- Softens the end stop of a robot's waist; one is needed at either end of travel.
- Datum: the waist axis, with angles from the front.
- It lies in a curved channel of 106 mm mean radius, 32 mm wide and 30 mm deep, closed by a flat cover below, to which the buffer is glued. The channel's end is a half round centred at 117°.
- An iron block, 31 mm wide, first touches it at 65.5° and may go 19° further before metal meets metal.
- Worst blow: 500 J, rare.
- The channel may hold some grease.
- 1,200 a year, for both ends.

500 J over 19° at 106 mm, which is 35 mm, means 14 kN on average. That calls for a hard elastomer: polyurethane of 65 Shore D, cut from slab. 55 Shore D would be too soft. Squeezed by 35 mm, it resists with about 14 MPa on average, which on 575 mm² is 8 kN and takes up 280 J. A fast blow stiffens it, but hardly by the missing three quarters, so metal would meet metal. 65 Shore D gives some 24 MPa, which takes up about 480 J when squeezed slowly, and the stiffening has to add only the last 20 J. That leaves little to spare, so before the buffer is made, the grade must be tried with a blow of 500 J. The model below gives only the buffer's shape; the note at its head names the grade and the glue.

When the block first touches it, the buffer fills the channel's length from there to the rounded end, about 111 mm. Most of the time the block is elsewhere, and only glue near the rounded end, where a blow hardly moves it, keeps the buffer in place. It must not fill the section, because the material keeps its volume. Squeezed from 111 to 76 mm, a section of 23 × 25 mm swells to about 840 mm², and the channel offers 960. A buffer as wide and high as the channel would act as a solid block.

Average pressure is 14,000 / 575 = 24 MPa; the peak is to be tested. The section is square-edged and flat on both faces, so the same piece turned over fits the other end.

CAD program (OpenSCAD, mm):

```openscad
// J1 stop buffer. It lies in the channel on +y, between the dog at the end of its travel and the channel's end. Turned over, it serves the other side.
//
// Polyurethane, 65 Shore D, cut from slab. It is glued to the channel's cover near the rounded end only.

$fn = 360;

RANGE_J1 = [-190, 190];
CHANNEL_R = 106;
CHANNEL_WIDTH = 32;
CHANNEL_END = 117;
CHANNEL_WALL = [82, 138];
DOG_HALF = 32;
STRIKER_MEETS = 22;
DOG_TRAVEL = RANGE_J1[1] + 1.5 - 180 + STRIKER_MEETS;
J1_BUFFER = [23, 25];

wide = J1_BUFFER[0];
high = J1_BUFFER[1];
eps = 0.01;

function arc(r, start, end, steps) =
    [for (i = [0 : steps]) let (a = start + (end - start) * i / steps) r * [cos(a), sin(a)]];

// Part of a ring about z, between two angles.
module sector(inner, outer, start, end, low, high) {
    rotate([0, 0, start])
        rotate_extrude(angle = end - start)
            translate([inner, low])
                square([outer - inner, high - low]);
}

module channel_plan(width) {
    polygon(concat(
        arc(CHANNEL_R + width / 2, -CHANNEL_END, CHANNEL_END, 2 * CHANNEL_END),
        arc(CHANNEL_R - width / 2, CHANNEL_END, -CHANNEL_END, 2 * CHANNEL_END)
    ));
    for (a = [-CHANNEL_END, CHANNEL_END])
        rotate(a)
            translate([CHANNEL_R, 0])
                circle(d = width);
}

intersection() {
    sector(CHANNEL_R - wide / 2, CHANNEL_R + wide / 2, DOG_TRAVEL + DOG_HALF, CHANNEL_WALL[1], 0, high);
    translate([0, 0, -eps])
        linear_extrude(height = high + 2 * eps)
            channel_plan(CHANNEL_WIDTH);
}
```
